Bottom of a sheet-steel control cabinet that rides behind a moving beam.

Datum: the cabinet's left front corner, seen from above.
- Cabinet: 2,000 mm long, 400 mm deep, walls of 2 mm sheet. Front and back walls cover the floor's long edges and end flush with its underside.
- Supports: two steel arms, 80 mm wide, centred at 500 and 1,600 mm, reaching from the front to 395 mm back. They may be tapped from above.
- Cables: 18, through a bought split entry plate centred at 1,850 mm along and 280 mm back. It needs an opening of 160 x 160 mm and six M4 screws from below, in two rows 178 mm apart, at 80 mm pitch.
- Load: 120 kg in all, braked at 1.5 m/s² front to back, centre of mass about 300 mm up.
- Protected from dust and splashes to IP54.
- 60 a year.

The front and back walls are welded to this sheet along its whole length, so they do the bending work between the arms. The floor only passes the load on, and a flat 2 mm sheet of DC01 will do. It is 396 mm deep, to drop between the front and back walls.

Four M6 screws hold it, two to an arm, 230 and 350 mm back. Braking gives 120 kg × 1.5 × 0.3 m = 54 Nm, or 450 N over their 120 mm spacing, shared by two screws.

Two millimetres is too thin to tap for the entry plate. The six holes are therefore 5.4 mm, for self-clinching M4 nuts pressed in from inside, so one person can fit the plate from below. Laser cutting makes everything in one pass, with no bends.

The model, in FreeCAD:

```python
"""Cabinet floor."""

import FreeCAD as App
import Part
from FreeCAD import Vector

UP = Vector(0, 0, 1)


def pair(half, middle=0):
    return middle - half, middle + half


def row(count, pitch, middle=0):
    return [middle + (k - (count - 1) / 2) * pitch for k in range(count)]


def grid(xs, ys, zs):
    """All points with one of the xs, one of the ys and one of the zs; each may be a single number."""
    xs, ys, zs = ([v] if isinstance(v, (int, float)) else v for v in (xs, ys, zs))
    return [Vector(x, y, z) for x in xs for y in ys for z in zs]


SKIN = 2  # the cabinet's sheet
CLINCH_HOLE = {4: 5.4, 6: 8.7}  # for self-clinching nuts
CABINET_L = 2000
CABINET_D = 400
OUTRIGGER_XS = (500, 1600)
CABINET_BOLT_YS = (230, 350)
CABINET_INLET = (1850, 280)
INLET_SIZE = (160, 160)
ENTRY_LAP = 18


def block(x, y, z):
    """A box between two x, two y and two z."""
    corner = Vector(min(x), min(y), min(z))
    return Part.makeBox(abs(x[1] - x[0]), abs(y[1] - y[0]), abs(z[1] - z[0]), corner)


def holes(points, way, d, depth):
    return [Part.makeCylinder(d / 2, depth, p, way) for p in points]


def window(centre, width, height, depth, radius=8):
    """A rounded opening that reaches depth to each side of the XY plane."""
    opening = block(pair(width / 2, centre[0]), pair(height / 2, centre[1]), pair(depth))
    corners = [e for e in opening.Edges if e.BoundBox.ZLength > depth]
    return opening.makeFillet(radius, corners)


def within(frame, points):
    return [frame + p for p in points]


FLOOR_ENTRY = Vector(*CABINET_INLET, 0)


def entry_screws(size, z=0):
    return grid(row(3, size[0] / 2), pair((size[1] + ENTRY_LAP) / 2), z)


floor = block((0, CABINET_L), (SKIN, CABINET_D - SKIN), (0, SKIN))
cuts = holes(grid(OUTRIGGER_XS, CABINET_BOLT_YS, 0), UP, 6.6, SKIN)
cuts.append(window(CABINET_INLET, *INLET_SIZE, SKIN))
cuts += holes(within(FLOOR_ENTRY, entry_screws(INLET_SIZE)), UP, CLINCH_HOLE[4], SKIN)

result = floor.cut(cuts)
Part.show(result)
```
